Behind the clear lens of a vehicle's right headlamp sits a bright frame that also carries the whole lamp. The lens is 3 mm thick, flush with the 3 mm body panels round it, and is glued to the frame on a 3 mm bead. At its inner end, toward the vehicle's middle, the lens borders the grille, which lies just behind the panels, so frame and foam must stop short of it. The lamp housing is glued to the frame's back. Two beams must shine through. The lamp hangs on three posts glued behind the panels, each with an 8 mm collar and an M5 screw with a 15 mm washer. A foam strip, 4 mm thick when free, seals between frame and panels when squeezed by a quarter. Lens and panels are plastic and grow in the sun. The nose is curved in both directions. 200 a year.

The frame has to follow the nose's double curve at a constant depth, so it is formed from 3 mm ABS, trimmed and painted silver. Lens or panel takes 3 mm, and bead or squeezed foam another 3 mm, so the frame lies from 6 to 9 mm below the outer surface.

Along most of its length the rim reaches 9 mm past the lens's seam, behind the panels, and gives the foam its seat. Toward the grille it draws in, and ends about 12 mm short of the lens's seam; there the foam bears on the lens instead. One window with six rounded corners lets both beams through.

Three round ears, 26 mm across, stand on the rim, with 7 mm fillets at their roots because a sharp corner would crack there. Their holes are 10.5 mm for the 8 mm collars. That leaves 1.25 mm all round for growth and for posts glued slightly off, and the 15 mm washer still covers the hole.

CAD program (CadQuery, mm):

```python
"""Lamp bezel right. Its z points out of the nose, the way it leaves its tool, x forward and toward the vehicle's middle, and y up.
The nose itself is drawn with x forward from the rear axle, y to the left and z up from the road."""

import math
import cadquery as cq

SKIN = 3  # wall as formed
NOSE = [
    (212, (1452, 0), (1442, 100), (1412, 204), (1322, 338), (1105, 438), (980, 446)),
    (243, (1470, 0), (1460, 107), (1431, 217), (1342, 363), (1108, 477), (980, 486)),
    (290, (1481, 0), (1471, 110), (1443, 222), (1355, 372), (1112, 489), (980, 499)),
    (400, (1508, 0), (1498, 110), (1468, 222), (1400, 365), (1160, 487), (1040, 500)),
    (540, (1610, 0), (1600, 105), (1568, 215), (1488, 355), (1245, 476), (1130, 492)),
    (630, (1705, 0), (1696, 95), (1660, 190), (1545, 345), (1300, 468), (1190, 488)),
    (720, (1745, 0), (1738, 92), (1716, 175), (1580, 332), (1352, 460), (1250, 484)),
    (800, (1741, 0), (1732, 100), (1704, 188), (1582, 335), (1385, 452), (1290, 482)),
    (860, (1706, 0), (1694, 112), (1660, 218), (1552, 345), (1390, 446), (1300, 480)),
    (930, (1640, 0), (1627, 130), (1588, 255), (1502, 362), (1385, 441), (1300, 478)),
    (1000, (1556, 0), (1543, 145), (1500, 285), (1442, 370), (1366, 435), (1290, 476)),
    (1070, (1452, 0), (1440, 160), (1394, 305), (1362, 378), (1330, 429), (1265, 472)),
    (1110, (1386, 0), (1376, 165), (1330, 312), (1312, 380), (1300, 426), (1245, 470)),
]
SILL_RIDGE = (303, 28, 6)  # its top, the height over which it swells, and how far
HOOD_RIDGE, HOOD_CREASE, FLANK_CREASE = 12, (2.1, 7), (745, 4)
VENTS, VENT_S, VENT_DEEP = [(415, 510), (515, 602)], (3.04, 3.67), 14  # z from and to; s from and to
LAMP_TIP = (-3.55, 934)
LAMP_BROW = (-2.05, 858)
LAMP_HEEL = (-3.08, 781)
GRILLE_TOP = (-1.87, 810)
GRILLE_LOW = (-1.9, 736)
LAMP_TOP, LAMP_FOOT, LAMP_BACK = [(-3.2, 938), (-2.66, 906)], [(-2.5, 757)], [(-3.35, 850)]
LAMP_WINDOW = [(-120, 56, 6), (-45, -52, 20), (72, -84, 80), (162, -97, 6), (112, -18, 20), (5, 22, 60)]  # in the lamp's own frame
LAMP_EARS = [(-3.6, 892), (-2.42, 912), (-2.7, 745)]
LAMP_EAR = (26, 10.5)
LAMP_GAP = 3
LAMP_RIM = 9
LAMP_SHORT = 0.17


def rounded(corners):
    """A closed wire from corners (x, y, radius)."""
    points = [cq.Vector(x, y, 0) for x, y, _ in corners]
    bends = []
    for before, p, after, (_, _, r) in zip(points[-1:] + points, points, points[1:] + points[:1], corners):
        u, v = (p - before).normalized(), (after - p).normalized()
        reach = r * math.tan(u.getAngle(v) / 2)
        bends.append((p - u * reach, u, p + v * reach))
    edges = []
    for (start, way, end), (after, _, _) in zip(bends, bends[1:] + bends[:1]):
        edges += [cq.Edge.makeTangentArc(start, way, end), cq.Edge.makeLine(end, after)]
    return cq.Wire.assembleEdges(edges)


def turn_of(edges):
    """1 for a ring of curves that runs counterclockwise, -1 for one that runs clockwise."""
    return math.copysign(1, sum(e.positionAt(t).cross(e.positionAt(t + 0.25)).z for e in edges for t in (0, 0.25, 0.5, 0.75)))


def within(edges, gap, cove=7):
    """The ring that stands back by gap from a ring of curves. Inside corners are rounded, to leave room for the router."""
    turn = turn_of(edges)

    def inward(way):
        return cq.Vector(-way.y, way.x, 0) * turn

    corners = []
    for a, b in zip(edges[-1:] + edges, edges):
        u, v = a.tangentAt(1), b.tangentAt(0)
        angle = u.getAngle(v)
        mitre = b.positionAt(0) + inward(u + v) * (gap / (1 + u.dot(v)))
        reach = 0.0
        if angle > math.radians(8):
            reach = (max(-gap, 0) if u.cross(v).z * turn > 0 else cove) * math.tan(angle / 2)
        corners.append((mitre - u * reach, mitre + v * reach, u))
    ring = []
    for e, (corner, start, way), (end, _, _) in zip(edges, corners, corners[1:] + corners[:1]):
        if corner != start:
            ring.append(cq.Edge.makeTangentArc(corner, way, start))
        inner = [e.positionAt(t) + inward(e.tangentAt(t)) * gap for t in steps(0, 1, 1 + int(e.Length() / 20))[1:-1]]
        ring.append(cq.Edge.makeSpline([start, *inner, end], tangents=[e.tangentAt(0), e.tangentAt(1)], scale=False))
    return ring


def eared(ring, centre, radius, root):
    """The ring with a round ear on its nearest curve, blended in at both roots."""
    turn = turn_of(ring)
    edge = min(ring, key=lambda e: e.distance(cq.Vertex.makeVertex(centre.x, centre.y, 0)))

    def outward(u):
        way = edge.tangentAt(u, mode="parameter")
        return cq.Vector(way.y, -way.x, 0) * turn

    def hub(u):
        """The middle of a root's arc that touches the curve at u."""
        return edge.positionAt(u, mode="parameter") + outward(u) * root

    def reach(u):
        return (hub(u) - centre).Length

    ends = [edge.paramAt(0), edge.paramAt(1)]
    near = min(steps(*ends, 200), key=reach)
    feet = []
    for far in ends:
        low, high = near, far
        for _ in range(60):
            mid = (low + high) / 2
            if reach(mid) < radius + root:
                low = mid
            else:
                high = mid
        feet.append(low)

    (p, h, q), (p2, h2, q2) = [
        (edge.positionAt(u, mode="parameter"), hub(u), centre + (hub(u) - centre).normalized() * radius) for u in feet
    ]
    blend = h + (p + q - h * 2).normalized() * root
    blend2 = h2 + (p2 + q2 - h2 * 2).normalized() * root
    at = ring.index(edge)
    return [
        *ring[:at],
        edge.trim(ends[0], feet[0]),
        cq.Edge.makeThreePointArc(p, blend, q),
        cq.Edge.makeThreePointArc(q, centre + outward(near) * radius, q2),
        cq.Edge.makeThreePointArc(q2, blend2, p2),
        edge.trim(feet[1], ends[1]),
        *ring[at + 1 :],
    ]


def curve(knots, rows, at):
    """A smooth curve through rows of numbers, one row at each knot."""
    k = min(max(sum(knot <= at for knot in knots) - 1, 0), len(knots) - 2)
    lo, hi, h = max(k - 1, 0), min(k + 2, len(knots) - 1), knots[k + 1] - knots[k]
    t, u, v = (at - knots[k]) / h, h / (knots[k + 1] - knots[lo]), h / (knots[hi] - knots[k])
    return [b + t * t * (3 - 2 * t) * (c - b) + t * (1 - t) ** 2 * u * (c - a) + t * t * (t - 1) * v * (d - b) for a, b, c, d in zip(rows[lo], rows[k], rows[k + 1], rows[hi])]


def ease(t):
    t = min(max(t, 0), 1)
    return t * t * (3 - 2 * t)


def waterline(rows, s, z):
    """x and y on a body drawn in waterlines; s below zero is the right side."""
    flat = curve([r[0] for r in rows], [sum(r[1:], ()) for r in rows], z)
    half = list(zip(flat[::2], flat[1::2]))
    return curve(range(1 - len(half), len(half)), [(x, -y) for x, y in half[:0:-1]] + half, s)


def steps(a, b, n):
    return [a + (b - a) * k / n for k in range(n + 1)]


def sill_ridge(z):
    top, high, out = SILL_RIDGE
    return out * ease((top - z) / high)


def nose(s, z):
    x, y = waterline(NOSE, s, z)
    a = abs(s)
    x += HOOD_RIDGE * (1 - ease(math.hypot(s, 0.08) / 2 + 0.5)) * 2 * ease((z - 620) / 100)
    x -= HOOD_CREASE[1] * ease((a - HOOD_CREASE[0]) / 0.16) * (1 - ease((a - 2.3) / 1.2)) * ease((z - 820) / 60)
    sunk = FLANK_CREASE[1] * ease((z - FLANK_CREASE[0]) / 14) * (1 - ease((z - FLANK_CREASE[0]) / 110)) * ease((a - 2.9) / 0.3)
    for low, high in VENTS:
        sunk += VENT_DEEP * ease((z - low) / 20) * ease((high - z) / 15) * ease((VENT_S[1] - a) / 0.08) * ease((a - VENT_S[0]) / 0.4)
    sunk -= sill_ridge(z) * ease((a - 2.3) / 0.6)
    return x - sunk / 2, y - sunk * math.copysign(1, s), z


def touch(surface, a, b, deep=0):
    """The plane that touches a surface at (a, b), so deep below it; its z points outward."""
    e = 0.002
    along = cq.Vector(*surface(a + e, b)) - cq.Vector(*surface(a - e, b))
    up = along.cross(cq.Vector(*surface(a, b + e)) - cq.Vector(*surface(a, b - e))).normalized()
    return cq.Plane(cq.Vector(*surface(a, b)) - up * deep, along, up)


def below(surface, a, b, deep):
    e = 0.002
    p, q, r = surface(a, b), surface(a + e, b), surface(a, b + e)
    u, v = [j - i for i, j in zip(p, q)], [j - i for i, j in zip(p, r)]
    n = (u[1] * v[2] - u[2] * v[1], u[2] * v[0] - u[0] * v[2], u[0] * v[1] - u[1] * v[0])
    return tuple(i - deep * j / math.hypot(*n) for i, j in zip(p, n))


class Patch:
    """A part of one of the body's surfaces, between given sections across and up, in a frame whose z is the way it leaves its tool."""

    def __init__(self, surface, across, up, frame):
        self.surface, self.across, self.up, self.frame = surface, across, up, frame

    def point(self, a, b, deep):
        return self.frame.toLocalCoords(cq.Vector(*below(self.surface, a, b, deep)))

    def face(self, deep):
        rows = [
            cq.Wire.assembleEdges([cq.Edge.makeSpline([self.point(a, b, deep) for a in self.across], parameters=self.across)])
            for b in self.up
        ]
        return cq.Solid.makeLoft(rows).Faces()[0]

    def slab(self, outer, inner):
        a, b = self.face(outer), self.face(inner)
        sides = [cq.Face.makeRuledSurface(e, f) for e, f in zip(a.Edges(), b.Edges())]
        return cq.Solid.makeSolid(cq.Shell.makeShell([a, b, *sides]))

    def outline(self, seams, gap, deep=SKIN):
        """The ring that the seams form, seen along z. Each seam is a run of places (a, b) that starts where the last one ends."""
        edges = []
        for seam, after in zip(seams, seams[1:] + seams[:1]):
            run = [*seam, after[0]]
            places = [p for i in range(len(run) - 1) for p in (run[i], curve(range(len(run)), run, i + 0.5))] + run[-1:]
            points = [self.point(a, b, deep) for a, b in places]
            edges.append(cq.Edge.makeSpline([cq.Vector(p.x, p.y, 0) for p in points]))
        return within(edges, gap)


def cut_from(patch, outline, outer=0, inner=SKIN):
    """The part of a patch that lies within the outline, from one depth to another."""
    prism = cq.Solid.extrudeLinear(outline.translate(cq.Vector(0, 0, -600)), cq.Vector(0, 0, 1200))
    return cq.Workplane(obj=prism).intersect(cq.Workplane(obj=patch.slab(outer, inner)))


def seen(origin, pull, x_dir):
    pull, x_dir = cq.Vector(*pull).normalized(), cq.Vector(*x_dir)
    return cq.Plane(origin, x_dir - pull * pull.dot(x_dir), pull)


LAMP = Patch(nose, steps(-3.9, -1.45, 36), steps(700, 985, 22), seen((1580, -290, 850), (0.72, -0.6, 0.35), (1, 1.2, 0)))


def lamp_outline(gap, short=0):
    (s, z), (foot_s, foot_z) = GRILLE_LOW, LAMP_FOOT[0]
    top, low = (GRILLE_TOP[0] - short, GRILLE_TOP[1]), (s - short, z + short * (foot_z - z) / (s - foot_s))
    return LAMP.outline([[LAMP_TIP, *LAMP_TOP], [LAMP_BROW], [top], [low, *LAMP_FOOT[::-1]], [LAMP_HEEL, *LAMP_BACK[::-1]]], gap)


BEZEL_DEEP = 2 * SKIN + LAMP_GAP
EAR_SEATS = [touch(nose, s, z, BEZEL_DEEP) for s, z in LAMP_EARS]


def bezel_outline():
    ring = lamp_outline(-LAMP_RIM, LAMP_SHORT)
    for seat in EAR_SEATS:
        centre = LAMP.frame.toLocalCoords(seat.origin)
        ring = eared(ring, cq.Vector(centre.x, centre.y, 0), LAMP_EAR[0] / 2, 7)
    return cq.Face.makeFromWires(cq.Wire.assembleEdges(ring), [rounded(LAMP_WINDOW)])


def make_lamp_bezel_right():
    """The bright ring behind the lens. Three ears on its rim screw the sealed lamp behind the panels."""
    bezel = cut_from(LAMP, bezel_outline(), BEZEL_DEEP - SKIN, BEZEL_DEEP)
    local = LAMP.frame.toLocalCoords
    for seat in EAR_SEATS:
        start = local(seat.origin + seat.zDir * (SKIN + 1))
        along = local(seat.origin) - start
        bezel = bezel.cut(cq.Workplane(obj=cq.Solid.makeCylinder(LAMP_EAR[1] / 2, 9, start, along)))
    return bezel


result = make_lamp_bezel_right()
```
